On a six-rotor lifting drone, this member carries one folding arm out from the centre frame, with an antenna above it and another below. Distances are from its inner end.

- A frame block with a 35.1 mm bore holds it from 0 to 89 mm, with a vertical 4 mm cross bolt at 83.
- The ring of the frame is welded to it at about 103 mm.
- The fold's socket, also bored 35.1 mm, covers 164 to 217 mm. Its 4 mm cross bolt at 186 lies 45 degrees off vertical, its top leaning left as seen from the inner end.
- Antennas stand on top at 134 mm and hang below at 153 mm, each on a 10 mm wide ring, also bored 35.1 mm, that slides on from the outer end. Each lead, with its 5 mm plug, must get inside.
- A 10 mm cable harness runs through.
- Rotor lift: 120 N at 634 mm.
- Used outdoors in rain. 400 a year.

The bores call for 35 mm round tube, and the ring for an alloy that welds, so I take 6061 and saw it to 217 mm. The worst bending is at the mouth of the frame block: 120 N x 545 mm = 65 N m. With a 2 mm wall the section modulus is 1,619 mm³ and the stress 40 MPa, or about 44 MPa in the sections through the holes near by, before the rise at their edges, which leaves room for the softening at the welds. The 31 mm bore passes the harness easily.

Each antenna gets a 6 mm hole through one wall only, wide enough for the plug. The two holes are 19 mm apart along the tube, so no section between block and socket loses metal at top and bottom together.

The two 4 mm cross holes go right through, one vertical and one slanted. They are reamed after welding, since heat would pull them out of line, and they decide how the rotor stands. Paint follows, with both cross holes plugged and the outside masked from 0 to 89 mm and from 125 mm to the outer end: the 35.1 mm bores leave only 0.05 mm a side, which a coat can fill. Bare 6061 stands the rain there.

The part in build123d (millimetres):

```python
"""Mast root tube."""

import math
from collections import namedtuple
from build123d import *

def sin(angle):
    return math.sin(math.radians(angle))


def cos(angle):
    return math.cos(math.radians(angle))


LOW = (Align.CENTER, Align.CENTER, Align.MIN)
UP = (0, 0, 1)
DOWN = (0, 0, -1)
SMA_D = 6.35  # 1/4-36 UNS
PITCH = {3: 0.5, 4: 0.7, 5: 0.8, 6: 1, SMA_D: 0.706, 10: 1.5, 16: 1}
Bore = namedtuple("Bore", "at along d depth thread", defaults=[0])  # with a thread, d is its size and thread its length
FOLD_R = 392
FOLD_SLANT = 45
TUBE_D, ROOT_WALL = 35, 2
ROOT_R = 166  # inner end of root tubes and blocks
CROSS_BOLT_D = 4  # a ground shoulder in reamed holes: each socket is clocked within 0.2 degrees, and the leads slide past no thread
NOSE_BOLT_R = 249
SOCKET_FLOOR = 9
CROSS_BOLT_X = 40
MAST_R, WHIP_R, COAX_HOLE = 300, 319, 6  # the hole passes a lead's plug


def sink(bores):
    """Holes in the part that is being built. A thread stands at its major diameter, the tapping hole runs on."""
    for at, along, d, depth, thread in bores:
        with Locations(Plane(at, z_dir=along)):
            Cylinder(d / 2, thread or depth, align=LOW, mode=Mode.SUBTRACT)
            if 0 < thread < depth:
                Cylinder((d - PITCH[d]) / 2, depth, align=LOW, mode=Mode.SUBTRACT)


def across(at, along, d, width):
    """A hole right through a section of that width, whose middle is at."""
    return Bore(tuple(Vector(at) - Vector(along) * (width / 2)), along, d, width)


FOLD_PIN_WAY = (0, sin(FOLD_SLANT), cos(FOLD_SLANT))
ROOT_L = FOLD_R - SOCKET_FLOOR - ROOT_R
ROOT_FITS = [across((NOSE_BOLT_R - ROOT_R, 0, 0), DOWN, CROSS_BOLT_D, TUBE_D), across((FOLD_R - CROSS_BOLT_X - ROOT_R, 0, 0), FOLD_PIN_WAY, CROSS_BOLT_D, TUBE_D)]  # reamed after welding
ROOT_BORES = [Bore((WHIP_R - ROOT_R, 0, -TUBE_D / 2), UP, COAX_HOLE, 5)]  # for the lower antenna's lead
MAST_BORES = ROOT_BORES + [Bore((MAST_R - ROOT_R, 0, TUBE_D / 2), DOWN, COAX_HOLE, 5)]
d = TUBE_D
wall = ROOT_WALL
start = 0
end = ROOT_L
bores = ROOT_FITS + MAST_BORES

with BuildPart() as body:
    with BuildSketch(Plane.YZ.offset(start)):
        Circle(d / 2)
        Circle(d / 2 - wall, mode=Mode.SUBTRACT)
    extrude(amount=end - start)
    sink(bores)

result = body.part
```
